- Holds a standard servo's rear end and two microswitches that its horn presses, in a combat robot.
- Datum: the servo's shaft axis, at the floor's upper face; x points to the servo's front.
- Servo: its rear face is at x -10. Its rear lug is 18 mm wide, reaches x -17 and has its underside at z 27; screw points at x -14, y ±5. The lead leaves the rear face at z 5 and needs a way out to the side.
- Horn: z 39.5 to 42.
- Microswitches: lying flat, 10.3 mm thick, with rollers at mid-thickness. Screw points at (-22.9, ±23.15) and (-45.1, ±12.85).
- Floor: 5 mm thick; screws come up at (-33, ±13).
- Tapping screws: 2.2 x 13 for the lug, 2.9 x 22 for the switches, 3.5 x 25 through the floor.
- Loads: 0.3 N m from the servo, and landing shocks.
- Two a year.

Eight screws enter this piece from two sides, and none needs a fine thread. Beech takes tapping screws directly, damps shocks and costs little, so I saw a block of 40.8 x 56 x 35 mm from a batten.

The height follows from the horn. With its top at 35 mm, the switches' rollers are centred at 40.15, within the horn's thickness.

The servo's lug sits lower, at 27 mm. A notch 9 mm deep and 24 mm wide takes it with room on each side. Under it, a rebate 9 mm deep and 10 mm high runs across the whole face, so the lead can leave to either side.

Beech splits near its ends, so the pilots are wide for their screws: 1.7, 2.3 and 2.7 mm. The lug's pilots are 13 mm deep and stop 4 mm above the rebate.

The part in CadQuery (millimetres):

```python
"""Servo block."""

import cadquery as cq

SIDES = (1, -1)  # left, right
SERVO_CASE = (40, 20, 36)
SERVO_SHAFT_IN = 10
LUG_Z = 27
LUG_HOLES = (48, 10)
SERVO_MID = SERVO_CASE[0] / 2 - SERVO_SHAFT_IN
LUG_REAR = SERVO_MID - LUG_HOLES[0] / 2
BLOCK_X, BLOCK_W, BLOCK_H, BLOCK_NOTCH, BLOCK_NOTCH_R = (-51, -10.2), 56, 35, (9, 24), 3.5
BLOCK_SCREWS, BLOCK_REBATE = [(-33, -13), (-33, 13)], (9, 10)  # the rebate takes the servo's lead
SWITCH_AT = (-34, 18)
SWITCH_HOLES = [(11.1, 5.15), (-11.1, -5.15)]
MIN = (True, True, False)
SWITCH_SCREWS = [(SWITCH_AT[0] + x, s * (SWITCH_AT[1] + y)) for s in SIDES for x, y in SWITCH_HOLES]
LUG_PILOT, SWITCH_PILOT, BLOCK_PILOT = (1.7, 13), (2.3, 14), (2.7, 22)  # diameter, depth; wide pilots, as beech splits near its ends

block = cq.Workplane("XY", origin=(sum(BLOCK_X) / 2, 0, 0)).box(
    BLOCK_X[1] - BLOCK_X[0], BLOCK_W, BLOCK_H, centered=MIN
)
notch = (
    cq.Workplane("XY", origin=(BLOCK_X[1], 0, LUG_Z))
    .box(2 * BLOCK_NOTCH[0], BLOCK_NOTCH[1], BLOCK_H, centered=MIN)
    .edges("|Z")
    .fillet(BLOCK_NOTCH_R)
)
rebate = cq.Workplane("XY", origin=(BLOCK_X[1], 0, 0)).box(
    2 * BLOCK_REBATE[0], BLOCK_W, BLOCK_REBATE[1], centered=MIN
)

lug_pilots = (
    cq.Workplane("XY", origin=(0, 0, LUG_Z))
    .pushPoints([(LUG_REAR, s * LUG_HOLES[1] / 2) for s in SIDES])
    .circle(LUG_PILOT[0] / 2)
    .extrude(-LUG_PILOT[1])
)
switch_pilots = (
    cq.Workplane("XY", origin=(0, 0, BLOCK_H))
    .pushPoints(SWITCH_SCREWS)
    .circle(SWITCH_PILOT[0] / 2)
    .extrude(-SWITCH_PILOT[1])
)
block_pilots = (
    cq.Workplane("XY")
    .pushPoints(BLOCK_SCREWS)
    .circle(BLOCK_PILOT[0] / 2)
    .extrude(BLOCK_PILOT[1])
)

result = block.cut(notch).cut(rebate).cut(lug_pilots).cut(switch_pilots).cut(block_pilots)
```
